This is the rear housing of a two-camera block that a drone's gimbal turns, 2,000 a year. From the crossing of the gimbal's axes, in mm with x forward, y left and z up, it meets a front half at x 12 on an outline from y -31 to 21.5 and z ±15 with corners of radius 5, joined by two ST2.2 screws from behind at y/z -3/-10.2 and 14.5/10.2 into bosses that end at x 7. The cameras reach back into this half: one to x 3.3, between y -28.5 and -7.5 and z ±10.5, the other to x 9.3, between y 1.5 and 14.5 and z ±6.5. It hangs on a yaw motor, 14 across, whose turning top face is at z 12 with three M1.6 threads on a 9 mm circle; the motor's fixed arm, 8 wide, comes in from the left between z 2.5 and 4.5, with leads under it down to z -1.8, while the shell yaws 12.5° each way. A balance weight, 8 across and 12 long, lies along x from -7 at y 14, z -6.8.

The weight of this part loads every gimbal motor, so it is a PC-ABS moulding with 1.3 mm walls. The back is rounded about the pitch axis, which keeps it small as it turns over.

A block under the roof forms the yaw motor's seat: 1.5 mm of plastic between motor and screw heads, under a recess that is open to the outside, so the screws go in from above after the shell is on. The recess is 11.4 wide and runs from the back to x 5.7. Three separate wells would leave the plastic between them nearly 3 mm thick, and it would sink. A slide from above forms the recess with its screw holes.

The left wall has a slot for the fixed arm. At the wall, 12.5° of yaw moves the arm 4.8 mm each way, and half its width adds 4.1. The slot reaches back to x -9.6 and is open at the seam, so the shell slides on from behind over arm and leads.

The weight is glued into a trough with a close bore. The bore runs on behind it to the 1.3 mm wall, and two upright ribs 0.8 thick stop the weight at x -7. A solid end would be up to 7 mm thick, and would sink and might hold voids.

Two long wells take the joining screws from behind, where their heads don't show in front. A plain round boss for each screw would leave a slit of 0.09 mm to the roof or floor, 3 mm deep from x 7 and too thin for the mould's steel, so a web 4 wide joins them. Along each well the roof or floor is up to 2.5 mm thick, in a narrow strip where a faint sink mark is accepted.

The right side carries a low round ring, formed by a slide. It is a boss with its face hollowed 1 mm deep and 13 across, down to a 1.3 mm wall; a full boss would make the side 2.3 mm thick over a width of 15, and it would sink.

CAD program (FreeCAD, mm):

```python
"""Camera shell."""

import math
import FreeCAD as App
import Part
from FreeCAD import Vector

DRAFT = 1  # degrees
SHELL = 1.3  # wall of moulded covers
CLEAR = {1.6: 1.8, 2: 2.3, 2.2: 2.5, 2.5: 2.8, 3: 3.3}  # clearance holes
HEAD_WELL = 4.5
GLUE_GAP = 0.2  # on the diameter
YAW_MOTOR = (14, 7.5, 9, 1.6, 3, (30, 60))
ROTOR = 1
YOKE_Z = 4.5
CAMERA_Y = (-31, 21.5)
CAMERA_R = 15
CAMERA_SEAM = 12
CAMERA_EDGE = 5
CAMERA_SCREWS, CAMERA_BOSS_X = [(-3, -10.2), (14.5, 10.2)], 7
WEIGHT_AT, WEIGHT_D, WEIGHT_L = (-7, 14, -6.8), 8, 12  # offsets part of the heavier camera's moment about the yaw axis
X, Y, Z = Vector(1, 0, 0), Vector(0, 1, 0), Vector(0, 0, 1)
FLAT = App.Placement()
SIDE = App.Placement(Vector(0, 0, 0), App.Rotation(Vector(1, 0, 0), 90))  # profiles in x and z, normal -y


def slope(depth, degrees=DRAFT):
    return depth * math.tan(math.radians(degrees))


def polar(radius, count, start=0):
    return [(radius * math.cos(a), radius * math.sin(a)) for a in (math.radians(start + 360 * k / count) for k in range(count))]


def outline(corners, radius=0, z=0):
    """A polygon with round corners; a corner's third figure is its own radius."""
    points = [Vector(c[0], c[1], z) for c in corners]
    bends = []  # start, middle and end of each corner
    for k, c in enumerate(corners):
        p = points[k]
        r = c[2] if len(c) > 2 else radius
        if r:
            a = (points[k - 1] - p).normalize()
            b = (points[(k + 1) % len(points)] - p).normalize()
            half = a.getAngle(b) / 2
            reach = r / math.tan(half)
            middle = p + (a + b).normalize() * (r / math.sin(half) - r)
            bends.append((p + a * reach, middle, p + b * reach))
        else:
            bends.append((p, None, p))
    edges = []
    for k, (start, middle, end) in enumerate(bends):
        edges.append(Part.LineSegment(bends[k - 1][2], start).toShape())
        if middle is not None:
            edges.append(Part.Arc(start, middle, end).toShape())
    return Part.Wire(edges)


def prism(corners, low, high, on=FLAT):
    """An outline extruded between two heights along the normal."""
    solid = Part.Face(outline(corners, z=low)).extrude(Vector(0, 0, high - low))
    solid.Placement = on
    return solid


def panel(xs, ys, length, taper, on, radius=0):
    """A rectangular block that narrows by the taper along its length."""
    (x0, x1), (y0, y1) = sorted(xs), sorted(ys)
    wires = []
    for z in (0, length):
        d = slope(z, taper)
        corners = [(x0 + d, y0 + d), (x1 - d, y0 + d), (x1 - d, y1 - d), (x0 + d, y1 - d)]
        wires.append(outline(corners, radius - d if radius else 0, z))
    solid = Part.makeLoft(wires, True, True)
    solid.Placement = on
    return solid


def across(x):
    """Profiles in y and z, normal +x."""
    return App.Placement(Vector(x, 0, 0), App.Rotation(Vector(1, 1, 1), 120))


def posts(places, way, d, length, draft=0):
    """Round bosses or holes that start at these places and narrow by the draft."""
    if draft:
        return [Part.makeCone(d / 2, d / 2 - slope(length, draft), length, Vector(*p), way) for p in places]
    return [Part.makeCylinder(d / 2, length, Vector(*p), way) for p in places]


def at_z(points, z):
    return [(x, y, z) for x, y in points]


def motor_screws(motor, end):
    return polar(motor[2] / 2, 3, motor[5][end])


def camera_body(inset=0):
    r, (right, left), seam = CAMERA_R - inset, CAMERA_Y, CAMERA_SEAM
    draw = slope(seam + CAMERA_R, 0.7)
    body = prism([(seam, -r), (seam, r), (-r, r - draw, r - 0.6), (-r, draw - r, r - 0.6)], right - 1, -right + 1, SIDE)
    body = body.common(prism(
        [(seam, right + inset), (seam, left - inset), (-CAMERA_R - 1, left - inset - draw), (-CAMERA_R - 1, right + inset + draw)],
        -CAMERA_R - 1, CAMERA_R + 1))
    faces = sorted(body.Faces, key=lambda f: f.CenterOfMass.y)
    ends = [faces[0], faces[-1]]
    return body.makeFillet(CAMERA_EDGE - inset, [e for face in ends for e in face.Edges if e.CenterOfMass.x < seam - 0.1])


YAW_SEAT_Z, YAW_SEAT_T = YOKE_Z + YAW_MOTOR[1], 1.5
YAW_SCREWS = motor_screws(YAW_MOTOR, ROTOR)
CAMERA_WELL_X = CAMERA_BOSS_X - 1.4
SIDE_BOSS = (-3, CAMERA_Y[0], 0), 17

r = YAW_MOTOR[0] / 2  # seat of the yaw motor
inside = panel((-r, r), (YAW_SEAT_Z - 0.1, YAW_SEAT_Z + 3), CAMERA_R + r, 0.55, across(-CAMERA_R))
bosses = posts([(CAMERA_BOSS_X, y, z) for y, z in CAMERA_SCREWS], -X, HEAD_WELL + 2.2, 22, -DRAFT)
for y, z in CAMERA_SCREWS:  # webs fill the slits between the bosses and the roof or floor
    bosses.append(panel((y - 2.2, y + 2.2), (z, math.copysign(CAMERA_R, z)), CAMERA_R + CAMERA_BOSS_X, 0.55, across(-CAMERA_R)))

# trough for the balance weight
x, y, z = WEIGHT_AT
trough = posts([(0, y, z)], -X, WEIGHT_D + 2, CAMERA_R, -0.6)[0]
# the bore runs on behind the weight to the shell's wall, and two ribs stop the weight
trough = trough.cut(posts([(x + WEIGHT_L, y, z)], -X, WEIGHT_D + GLUE_GAP / 2 + 2 * slope(WEIGHT_L, 0.5), 2 * CAMERA_R, 0.5)[0])
for v in (y - 1.6, y + 1.6):
    trough = trough.fuse(panel((v - 0.45, v + 0.45), (z - WEIGHT_D / 2 - 0.3, z + 3), CAMERA_R + x, 0.5, across(-CAMERA_R)))
trough = trough.cut(prism([(0, z + 1.6), (-CAMERA_R, z + 1.8), (-CAMERA_R, 0), (0, 0)], -CAMERA_Y[1], CAMERA_Y[1], SIDE))

inside = inside.multiFuse(bosses + [trough]).removeSplitter()
inside = inside.common(camera_body(SHELL / 2))

part = camera_body()
(x, y, z), d = SIDE_BOSS
part = part.fuse(posts([(x, y + 0.8, z)], -Y, d, 1.6, 30)[0]).removeSplitter()
part = part.cut(posts([(x, y - 0.8, z)], Y, d - 4, 1, DRAFT)[0])  # leaves a ring on an even wall
part = part.cut(camera_body(SHELL))
part = part.fuse(inside).removeSplitter()

holes = posts([(CAMERA_BOSS_X, y, z) for y, z in CAMERA_SCREWS], -X, CLEAR[2.2], 2)
holes += posts([(CAMERA_WELL_X, y, z) for y, z in CAMERA_SCREWS], -X, HEAD_WELL, 22, -0.6)
holes += posts(at_z(YAW_SCREWS, YAW_SEAT_Z - 0.2), Z, CLEAR[1.6], 2)
# one recess for the heads of the yaw motor's screws, open at the back
recess_at = App.Placement(Vector(0, 0, YAW_SEAT_Z + YAW_SEAT_T), App.Rotation())
holes.append(panel((-CAMERA_R, 5.7), (-5.7, 5.7), 3, -DRAFT, recess_at, 1))
slot = [(CAMERA_SEAM + 1, YOKE_Z + 0.9), (CAMERA_SEAM + 1, -2.2), (-9.6, -1.8, 1), (-9.6, YOKE_Z + 0.5, 1)]
holes.append(prism(slot, -CAMERA_Y[1], -CAMERA_Y[1] + SHELL + 0.7, SIDE))  # room for the motor's fixed arm as the shell yaws
for hole in holes:
    part = part.cut(hole)

result = part.removeSplitter()
Part.show(result)
```
